This body houses a gas valve on a prosthesis socket. A cable pulls its spool 7 mm to fill or vent a cylinder. Measure depths from the cap's end face; the spool's axis runs 9 mm above the socket.

- Cap: M12 × 0.75, 5 mm long.
- Sleeve: 11.1 mm, shoulder 10 mm deep, pilot 6.94 mm.
- Four O-rings 4 × 1.5, centred at 12.5, 21.5, 30.5 and 39.5 mm, each in 1.9 mm of room, with 6.85 mm spacers between.
- Spool: 4.5 mm, its foot at 54.5 mm.
- Two M4 ball plungers, opposed, at 46.7 mm.
- Three M5 barbs on one side, at 17, 26 and 35 mm.
- Two M3 × 20 cap screws into the socket: at 10 mm on the barbs' side and 30 mm on the other, both 8.2 mm off the axis.

Gas is at 0.7 MPa, 0.9 at most. Whatever passes the deepest ring must escape. Make 100 a year.

The spool needs one straight, stepped bore with ports from the side, so I mill a 56 × 24 × 18 mm block of 6061-T6. All diameters lie on one axis: 11.3 mm for the sleeve, 6.97 mm for the rings, 4.53 mm to guide the spool's foot. The ring bore leaves 1.24 mm for a 1.5 mm cord, which squeezes it.

The gas ports are only 1 mm and open between the rings, at the spacers, so no ring crosses one in use. They are drilled before the bore is finished, which takes their burrs away.

A 1.5 mm exhaust hole breaks 0.2 mm into the last ring's seat. A ring pressed down on the spool's neck therefore still lets gas out. Another 1.5 mm hole lets the spool's foot breathe.

The screws stand on a diagonal to miss barbs and exhaust. Counterbores 3 mm deep sink their heads flush.

CAD program (CadQuery, mm):

```python
"""Valve body. x runs along the spool toward the cap; the end face that takes the cap is at x = 43, so a depth is 43 - x. z = 0 is the face toward the socket."""

import math
import cadquery as cq

SLIP = 0.03
VALVE_X, VALVE_HALF, VALVE_H = (-13, 43), 12, 18
VALVE_SCREWS, VALVE_SEAT = [(33, -8.2), (13, 8.2)], 15
VALVE_BORE_D = 6.97
SEAL_ROOM = 1.9
SEAL_PITCH = 9
FIRST_SEAL = 3.5
PORT_D = 1
SEAL_VENT = 0.2
SEALS = [FIRST_SEAL + k * SEAL_PITCH for k in range(4)]
PORTS = [x + SEAL_PITCH / 2 for x in SEALS[:3]]  # to the cylinder, from the pack, to the lock
SPOOL_D = 4.5
SPOOL_FOOT = -11.5
PLUNGER_X = -3.7
VALVE_CAP_D = 12
VALVE_CAP_PITCH = 0.75
VALVE_CAP_THREAD = 5
DRILL_POINT = 0.3  # height of a 118 degree point, in diameters
DOWN = (0, 0, -1)
FORWARD = (1, 0, 0)
BACKWARD = (-1, 0, 0)
NORTH = (0, 1, 0)
SOUTH = (0, -1, 0)


class Bore:
    """A hole of kind drill, flat (flat bottom), bored (flat and finished), ream or tap. deep: drilled depth under a reamer or tap; sink: countersink."""

    def __init__(self, at, along, d, depth, kind="drill", deep=0, pitch=0, sink=0):
        self.at, self.along, self.d, self.depth = at, along, d, depth
        self.kind, self.deep, self.pitch, self.sink = kind, deep, pitch, sink

    @property
    def pilot(self):
        d = round(self.d + 0.001 - {"tap": self.pitch, "ream": 0.2, "bored": 0.2}.get(self.kind, 0), 1)
        return d if d <= 13 else math.floor(2 * d) / 2


def turned(outside, plane):
    """Revolves (diameter, z) corners, rising in z, about the plane's normal."""
    corners = [(0, outside[0][1])] + [(d / 2, z) for d, z in outside]
    if outside[-1][0] > 0:
        corners.append((0, outside[-1][1]))
    solid = cq.Workplane("XZ").polyline(corners).close().revolve(360, (0, 0), (0, 1))
    return solid.val().moved(plane.location)


def drill(body, *bores):
    for b in bores:
        mouth = [(b.sink, 0), (b.d, (b.sink - b.d) / 2)] if b.sink else [(b.d, 0)]
        pilot = [(b.pilot, b.depth), (b.pilot, b.deep)] if b.deep > b.depth else []
        point = [] if b.kind != "drill" and not b.deep else [(0, max(b.depth, b.deep) + DRILL_POINT * b.pilot)]
        body = body.cut(turned([*mouth, (b.d, b.depth), *pilot, *point], cq.Plane(b.at, normal=b.along)))
    return body


SPOOL_Z, SEAL_FLOOR, SEAL_ROOF = VALVE_H / 2, SEALS[0] - SEAL_ROOM / 2, SEALS[-1] + SEAL_ROOM / 2
VALVE_STEP = SEAL_ROOF + 1.5
VALVE_THREAD = Bore((VALVE_X[1], 0, SPOOL_Z), BACKWARD, VALVE_CAP_D, VALVE_CAP_THREAD + 1, "tap", 0, VALVE_CAP_PITCH)
VALVE_BORE = [Bore((VALVE_X[1], 0, SPOOL_Z), BACKWARD, VALVE_THREAD.pilot, VALVE_X[1] - VALVE_STEP, "flat"), VALVE_THREAD,
              Bore((VALVE_STEP, 0, SPOOL_Z), BACKWARD, VALVE_BORE_D, VALVE_STEP - SEAL_FLOOR, "bored", sink=VALVE_BORE_D + 0.4),
              Bore((SEAL_FLOOR, 0, SPOOL_Z), BACKWARD, SPOOL_D + SLIP, SEAL_FLOOR - SPOOL_FOOT, "bored")]
VALVE_BREATHER = Bore((VALVE_X[0], 0, SPOOL_Z), FORWARD, 1.5, 3.5)
EXHAUST_D = 1.5
VALVE_EXHAUST = Bore((SEAL_FLOOR + SEAL_VENT - EXHAUST_D / 2, VALVE_HALF, SPOOL_Z), SOUTH, EXHAUST_D, VALVE_HALF - 1)
VALVE_PLUNGERS = [Bore((PLUNGER_X, side * VALVE_HALF, SPOOL_Z), (0, -side, 0), 4, VALVE_HALF - 1.3, "tap", VALVE_HALF, 0.7) for side in (1, -1)]
VALVE_PORTS = [bore for x in PORTS for bore in (Bore((x, -VALVE_HALF, SPOOL_Z), NORTH, 5, 4.3, "tap", 5.6, 0.8), Bore((x, -VALVE_HALF, SPOOL_Z), NORTH, PORT_D, 9.5))]
VALVE_HOLES = [bore for at in VALVE_SCREWS for bore in (Bore((*at, VALVE_H), DOWN, 3.4, VALVE_H + 1), Bore((*at, VALVE_H), DOWN, 6, VALVE_H - VALVE_SEAT, "flat"))]

body = (
    cq.Workplane("XY", origin=(VALVE_X[0], 0, 0))
    .box(VALVE_X[1] - VALVE_X[0], 2 * VALVE_HALF, VALVE_H, centered=(False, True, False))
    .edges("|Z")
    .fillet(2)
)
body = drill(body, *VALVE_BORE, VALVE_BREATHER, VALVE_EXHAUST, *VALVE_PLUNGERS, *VALVE_PORTS, *VALVE_HOLES)

result = body
```
